Datum: the centre of an 8 mm layer, x forward, z up.

- This piece carries a toy car's controller board and houses its lithium cell.
- Cell: 20 (x) x 36 (y) x 7 mm on 0.3 mm tape, with 0.5 mm to swell. Two 1.4 mm leads leave upward at the -y end, near x = -4.
- Board: on four 5 mm standoffs at (±16, ±24.5), 4.5 mm tall, held by M2 x 8 screws from below with 4 mm heads.
- A separate lid closes the cell's room and has to be located.
- Four upright pins from the frame below, at (±16, ±8).
- Level pins on the 8 mm grid enter all four sides, at the planes x = ±20 (with y = 0 and ±16) and y = ±28 (with x = 0 and ±8). Every pin has a 6 mm collar, a 4.76 mm shank, 5.5 mm lips from 7.05 mm past its plane, and ends at 7.9 mm. Only a long pin's longer end runs on to 15.9 mm, and a child can push that in too.
- No pin may touch the cell, even when a child pushes hard.
- The piece stays inside those planes.
- 10,000 a year.

The pins and the cell compete for the same width, so I work inward from the side plane. The pin's lips catch 7.1 mm in and open into a slot 1.1 mm wide. Behind it stands a 1.2 mm wall, and then the bay, 21.2 x 37.2 mm. A pin ends 0.3 mm short of the wall, so a hard push meets plastic and not the pouch. A long pin's longer end lands on the wall before its collar seats, so there the wall takes the whole push. At 100 N, held at both ends of the 6.2 mm slot, it bends with 100 x 6.2 / 8 = 78 N mm. Over its height of 7.8 mm that makes 78 / (7.8 x 1.2² / 6) = 42 MPa, about where ABS yields, and the wall gives some 0.1 mm of the 0.6 mm to the cell. It holds, but with little to spare, so the first mouldings need a push test with the bay empty.

The body is ABS, 39.6 x 55.6 x 7.8 mm. Four slides form the level holes, three in each side. The lip slots run upright, so the main halves of the mould form them.

The bay's floor is 1 mm thick. A rim 1 mm high stands round the opening to locate the lid, with a notch for the leads. The screw heads sink 3.9 mm into the underside, clear of the frame below, which leaves 3.9 mm of plastic under each standoff. Pockets in the sides thin the plastic round the level holes. Beside the board screws it stays about 4.7 mm thick, against 1 to 1.2 mm in the bay's floor and wall, so the corners cool last and may sink.

The model, in CadQuery:

```python
"""Board base. The level holes are blind: each ends in a slot for the pin's lips, with the bay's wall behind it."""

import math
import cadquery as cq

PITCH = 8
BEAM_W, BEAM_H = 7.4, 7.8
HOLE, CBORE, CBORE_DEEP = 4.9, 6.2, 0.8  # the grid's standard pin hole
CATCH = BEAM_H / 2 - CBORE_DEEP  # from a beam's middle to the counterbore's floor, where a pin's lip catches
RING, WALL, TIE, POCKET_DEEP, POCKET_R = 7.5, 0.95, 1.8, 2.9, 0.3
DRAFT, BORE_DRAFT = 1, 0.6
BORE_SLOPE = math.tan(math.radians(BORE_DRAFT))
HOLE_MOUTH = [(HOLE / 2, CATCH), (CBORE / 2 - 0.02, CATCH), (CBORE / 2, PITCH / 2), (0, PITCH / 2)]
FRAME_X, FRAME_Y, FRAME_R = 2 * PITCH, 3 * PITCH, 3.8  # from the middle to a corner hole
RELIEF_W = 1.1  # room for a pin's lip behind a hole
BASE_FLOOR, BAY_WALL, BAY_R, BAY_RIM = 1, 1.2, 0.5, 1  # the wall stops a pin that is pushed too far; its rim stands above the base
BAY_W, BAY_L = (2 * (reach - CATCH - RELIEF_W - BAY_WALL) for reach in (FRAME_X, FRAME_Y))
LID_PLAY = 0.1
LEAD_NOTCH_X, LEAD_NOTCH_W, LEAD_NOTCH_L = -4, 3.4, 5
STANDOFF_H = 4.5
BOARD_HOLES = [(x, y) for x in (16, -16) for y in (24.5, -24.5)]
BOARD_SCREW = 2
BOARD_SCREW_GRIP = BEAM_H / 2


def turned(profile):
    """A solid of revolution about z from its (radius, height) corners."""
    return cq.Workplane("XZ").polyline(profile).close().revolve(360, (0, 0, 0), (0, 1, 0)).val()


def pin_hole():
    """The room of a pin hole along z, counterbored at both ends."""
    return turned([*[(r, -z) for r, z in HOLE_MOUTH[::-1]], (HOLE / 2 - CATCH * BORE_SLOPE, 0), *HOLE_MOUTH])


def entry_hole():
    """The room of a pin hole that is counterbored at its +z end only."""
    return turned([(0, -CATCH - 0.1), (HOLE / 2 - CATCH * BORE_SLOPE, -CATCH - 0.1), (HOLE / 2 + CATCH * BORE_SLOPE, CATCH), *HOLE_MOUTH[1:]])


def pockets(holes, overrun=0):
    """The three-cornered pockets that core out a row of holes."""
    return (
        cq.Sketch()
        .rect((holes - 1) * PITCH + 2 * overrun, BEAM_W - 2 * WALL)
        .rarray(PITCH, PITCH, holes, 1)
        .circle(RING / 2, mode="s")
        .reset()
        .rect((holes + 1) * PITCH, TIE, mode="s")
        .reset()
        .vertices()
        .fillet(POCKET_R)
    )


def rounded_rect(width, length, radius):
    return cq.Sketch().rect(width, length).vertices().fillet(radius)


def frame_side_holes():
    """The level holes of a 5 x 7 frame, z pointing out: three in each short side and three in each long one."""
    return ([cq.Plane((k * PITCH, side * FRAME_Y, 0), (1, 0, 0), (0, side, 0)) for side in (1, -1) for k in (-1, 0, 1)],
            [cq.Plane((end * FRAME_X, k * 2 * PITCH, 0), (0, 1, 0), (end, 0, 0)) for end in (1, -1) for k in (-1, 0, 1)])


def frame_block(upright_holes):
    """A 5 x 7 block with its pin holes and the pockets round them, before its middle is opened."""
    short_sides, long_sides = frame_side_holes()
    block = (
        cq.Workplane("XY")
        .placeSketch(rounded_rect(2 * (FRAME_X + FRAME_R), 2 * (FRAME_Y + FRAME_R), FRAME_R))
        .extrude(BEAM_H / 2, taper=DRAFT)
        .mirror("XY", union=True)
    )
    for place, holes in [(short_sides[1], 3), (short_sides[4], 3), *((hole, 1) for hole in long_sides)]:
        block = block.cut(
            cq.Workplane(place)
            .workplane(offset=FRAME_R - POCKET_DEEP)
            .placeSketch(pockets(holes, overrun=4.7))
            .extrude(PITCH / 2)
        )
    level_hole = entry_hole()
    for place in short_sides + long_sides:
        block = block.cut(level_hole.moved(cq.Location(place)))
    upright_hole = pin_hole()
    for x, y in upright_holes:
        block = block.cut(upright_hole.moved(cq.Location((x, y, 0))))
    return block


def bay_outline(grow=0):
    return rounded_rect(BAY_W + 2 * grow, BAY_L + 2 * grow, BAY_R + grow)


def lead_notch():
    """The room where the cell's leads leave the bay, from the base's top face up."""
    return (
        cq.Workplane("XY", origin=(LEAD_NOTCH_X, -BAY_L / 2, BEAM_H / 2))
        .placeSketch(rounded_rect(LEAD_NOTCH_W, LEAD_NOTCH_L, 0.5))
        .extrude(STANDOFF_H, taper=-DRAFT)
    )


short_sides, long_sides = frame_side_holes()
base = frame_block([(x, y) for x in (FRAME_X, -FRAME_X) for y in (PITCH, -PITCH)])

rim = (
    cq.Workplane("XY", origin=(0, 0, BEAM_H / 2))
    .placeSketch(bay_outline(BAY_WALL - LID_PLAY))
    .extrude(BAY_RIM, taper=DRAFT)
)
bay = (
    cq.Workplane("XY", origin=(0, 0, BASE_FLOOR - BEAM_H / 2))
    .placeSketch(bay_outline())
    .extrude(BEAM_H + BAY_RIM, taper=-BORE_DRAFT)
)
base = base.union(rim).cut(bay).cut(lead_notch())

# slots for the pins' lips, widening from the middle to both faces
short_slots, long_slots = (
    [hole.toWorldCoords((0, 0, -CATCH - RELIEF_W / 2)) for hole in holes] for holes in (short_sides, long_sides)
)
slots = (
    cq.Workplane("XY")
    .pushPoints(short_slots)
    .rect(CBORE, RELIEF_W)
    .pushPoints(long_slots)
    .rect(RELIEF_W, CBORE)
    .extrude(PITCH / 2, taper=-BORE_DRAFT)
)
base = base.cut(slots).cut(slots.mirror("XY"))

# screw holes, with room for the heads from below
head_top = BEAM_H / 2 - BOARD_SCREW_GRIP
screw_hole = turned([
    (0, -BEAM_H / 2),
    (BOARD_SCREW + 0.22, -BEAM_H / 2),
    (BOARD_SCREW + 0.15, head_top),
    (BOARD_SCREW / 2 + 0.2, head_top),
    (BOARD_SCREW / 2 + 0.2, BEAM_H / 2),
    (0, BEAM_H / 2),
])
for x, y in BOARD_HOLES:
    base = base.cut(screw_hole.moved(cq.Location((x, y, 0))))

result = base
```
